A small gear drives a large one on top of a lifting plate, and fingers or loose cable must not be drawn in where they meet. Design the guard.

Datum: the small gear's axis, at the plate's top face.
- Small gear: tip radius 27.5 mm, teeth from 6 to 28 mm up. Its end washer, 36 mm across, reaches 33 mm.
- Large gear: axis 175 mm ahead, tip radius 152.5 mm, teeth from 5 to 29 mm up.
- A rotating disc passes 35 mm above the plate.
- Two M5 threads in the plate, 50 mm to the left and right of the axis.
- A battery stands 51 mm behind.

It carries no load beyond a push by hand. It rides up and down with the plate, in a dry hall. 200 a year.

The guard has to fill the gap between two gears, a disc and a battery. It is a wall round the small gear, 4 mm thick, that runs forward on both sides to the large one.

Its inner radius of 31 mm clears the small gear's tips by 3.5 mm. At the front both ends are cut to a 155.5 mm radius about the large gear's axis, so they stop 3 mm off its tips. That closes the nip on either side.

The wall is 33 mm high and leaves 2 mm under the disc. The disc itself serves as the roof, so the guard is open above and drops over the gear when that is already fitted.

Two ears, 13 mm wide and 4 mm thick, reach the M5 threads. The back ends 35 mm from the axis, 16 mm short of the battery.

Printing in PA12 powder gives a tough piece with upright walls and needs no tool at 200 a year.

The model, in FreeCAD:

```python
"""Pinion guard. The origin is the large gear's axis at the plate's top face; x points forward, so the small gear's axis is at x = -175."""

import FreeCAD as App
import Part
from FreeCAD import Vector

CLEAR = {3: 3.4, 4: 4.5, 5: 5.5, 6: 6.6, 8: 9, 10: 11}
EAR, EAR_T = 13, 4
MODULE = 2.5
RING_TEETH = 120
PINION_TEETH = 20
PINION_X = -MODULE * (RING_TEETH + PINION_TEETH) / 2
NIP_R, NIP_T, NIP_H, NIP_GAP, NIP_EARS = 35, 4, 33, 3, 100  # guard round the pinion


def grid(dx, dy, at=(0, 0)):
    """The corners of a rectangle, the right side (-y) first; two points if dx or dy is 0."""
    return [(at[0] + x, at[1] + y) for y in sorted({-dy / 2, dy / 2}) for x in sorted({-dx / 2, dx / 2})]


NIP_SCREWS = grid(0, NIP_EARS, (PINION_X, 0))


def open_ended(at, r, end):
    """A half round about (at, 0) that runs on to x = end."""
    outline = Part.Wire([
        Part.makePolygon([Vector(at, -r, 0), Vector(end, -r, 0), Vector(end, r, 0), Vector(at, r, 0)]),
        Part.Arc(Vector(at, r, 0), Vector(at - r, 0, 0), Vector(at, -r, 0)).toShape(),
    ])
    return Part.Face(outline)


def slot(at, length, width):
    """A slot along y about (at, 0), length between the centres of its ends."""
    r, y = width / 2, length / 2
    outline = Part.Wire([
        Part.LineSegment(Vector(at + r, -y, 0), Vector(at + r, y, 0)).toShape(),
        Part.Arc(Vector(at + r, y, 0), Vector(at, y + r, 0), Vector(at - r, y, 0)).toShape(),
        Part.LineSegment(Vector(at - r, y, 0), Vector(at - r, -y, 0)).toShape(),
        Part.Arc(Vector(at - r, -y, 0), Vector(at, -y - r, 0), Vector(at + r, -y, 0)).toShape(),
    ])
    return Part.Face(outline)


guard = open_ended(PINION_X, NIP_R, PINION_X + NIP_R).extrude(Vector(0, 0, NIP_H))
ears = slot(PINION_X, NIP_EARS, EAR).extrude(Vector(0, 0, EAR_T))
guard = guard.fuse(ears).removeSplitter()
guard = guard.cut(open_ended(PINION_X, NIP_R - NIP_T, PINION_X + NIP_R).extrude(Vector(0, 0, NIP_H)))
guard = guard.cut(Part.makeCylinder(MODULE * (RING_TEETH + 2) / 2 + NIP_GAP, NIP_H))
for x, y in NIP_SCREWS:
    guard = guard.cut(Part.makeCylinder(CLEAR[5] / 2, EAR_T, Vector(x, y, 0)))

result = guard.removeSplitter()
Part.show(result)
```
